- A robot's wrist tilts ±120° between two ears. A gear unit holds one side; this part carries the bearing on the other.
- Datum: the ear's outer seat, with depths counted inward.
- Ear: 6 mm thick, with a 70 mm bore and eight M3 threads on a 77 mm circle. The counterbore round the seat is 86 mm across.
- Wrist body: its side lies 8 mm deep, and holds a 35 × 47 × 7 ball bearing flush with that side. The outer ring floats; the inner ring must be held.
- A plastic cable cassette sits on the outside. Its round floor, 63.9 mm across and 4 mm thick, has its inner face level with the datum and needs centring. Two M3 screws on a 48 mm circle hold it.
- A sleeve 23.7 mm across turns with the wrist and passes through the middle, carrying cables.
- Load: up to 900 N radially at the bearing.
- 300 a year.

Everything is round and concentric, so it is turned from C45, with journal and pilot cut in one chucking to keep them true to each other. The holes follow in a jig, and the part is blackened.

The sleeve sets the inside: a 26 mm bore leaves about 1 mm all round. The journal is 35.02 mm, a light press in the bearing, which leaves a wall of 4.5 mm. With 900 N acting 3.5 mm from the shoulder, bending is 900 × 3.5 / 2,930 ≈ 1 MPa, so the thin wall is no concern.

A 39 mm shoulder stops the inner ring and stays clear of the outer one. The pilot fills the ear's 6 mm, and a flange 84 mm across and 4 mm thick takes the eight screws. A recess 64 mm wide and 4 mm deep in that flange centres the cassette without adding height.

The part in FreeCAD (millimetres):

```python
"""Trunnion. Z = 0 is the ear's outer seat and Z runs outward, so the brief's depths are negative here."""

import FreeCAD as App
import Part
from FreeCAD import Vector
from math import cos, radians, sin

LEAD = 0.5  # lead-in of seats and spigots
FIT = 0.03  # slip fit in an H7 bore: taken off every spigot and shaft
PRESS = 0.02  # added to the journal of a bearing
CLEAR = {3: 3.4, 4: 4.5, 5: 5.5, 6: 6.6, 8: 9, 10: 11, 12: 13, 16: 18}


def polar(r, angle, centre=(0, 0)):
    return (centre[0] + r * cos(radians(angle)), centre[1] + r * sin(radians(angle)))


def circle_of(count, pcd, start=None):
    """Places on a bolt circle; they straddle the x axis unless the first one's angle is given."""
    return [polar(pcd / 2, (180 / count if start is None else start) + 360 * k / count) for k in range(count)]


WAVE5_NOSE_D = 70
WAVE5_FLANGE_D = 84
WAVE5_BOLTS = (8, 3, 77)  # count, thread, bolt circle
FORK_GAP = 92
CHANNEL_Y = 52
HAND_W = 88
BEARING = (35, 47, 7)
TRUNNION_T, TRUNNION_BORE, TRUNNION_SHOULDER = 4, 26, 39
CASSETTE_D = 64
CASSETTE_FLOOR = 4
CASSETTE_SCREWS = (2, 3, 48)  # count, thread, bolt circle


def turned(points):
    """Revolves an outline of (radius, height) about the Z axis."""
    corners = [Vector(r, 0, z) for r, z in points]
    outline = Part.Face(Part.makePolygon(corners + corners[:1]))
    return outline.revolve(Vector(0, 0, 0), Vector(0, 0, 1), 360)


def drill(at, d, top, depth):
    """Tools for a pattern of through holes; threads are drawn at their major diameter."""
    return [Part.makeCylinder(d / 2, depth + 0.6, Vector(x, y, top - depth - 0.3)) for x, y in at]


def trunnion_profile():
    r, pilot, journal, hole = WAVE5_FLANGE_D / 2, (WAVE5_NOSE_D - FIT) / 2, (BEARING[0] + PRESS) / 2, TRUNNION_BORE / 2
    ear, face = FORK_GAP / 2 - CHANNEL_Y, HAND_W / 2 - CHANNEL_Y
    end = face - BEARING[2]
    outside = [
        (journal - LEAD, end), (journal, end + LEAD), (journal, face), (TRUNNION_SHOULDER / 2, face), (TRUNNION_SHOULDER / 2, ear),
        (pilot - LEAD, ear), (pilot, ear + LEAD), (pilot, 0), (r, 0), (r, TRUNNION_T - LEAD), (r - LEAD, TRUNNION_T)
    ]
    seat, floor = CASSETTE_D / 2, TRUNNION_T - CASSETTE_FLOOR
    inside = [(seat + LEAD, TRUNNION_T), (seat, TRUNNION_T - LEAD), (seat, floor), (hole + LEAD, floor), (hole, floor - LEAD)]
    return [*outside, *inside, (hole, end + 1), (hole + 1, end)]


count, thread, pcd = WAVE5_BOLTS
trunnion_holes = drill(circle_of(count, pcd, 0), CLEAR[thread], TRUNNION_T, TRUNNION_T)

count, thread, pcd = CASSETTE_SCREWS
cassette_screws = drill(circle_of(count, pcd, 0), thread, TRUNNION_T - CASSETTE_FLOOR, CHANNEL_Y - FORK_GAP / 2)

trunnion = turned(trunnion_profile()).cut(trunnion_holes + cassette_screws)

result = trunnion
Part.show(result)
```
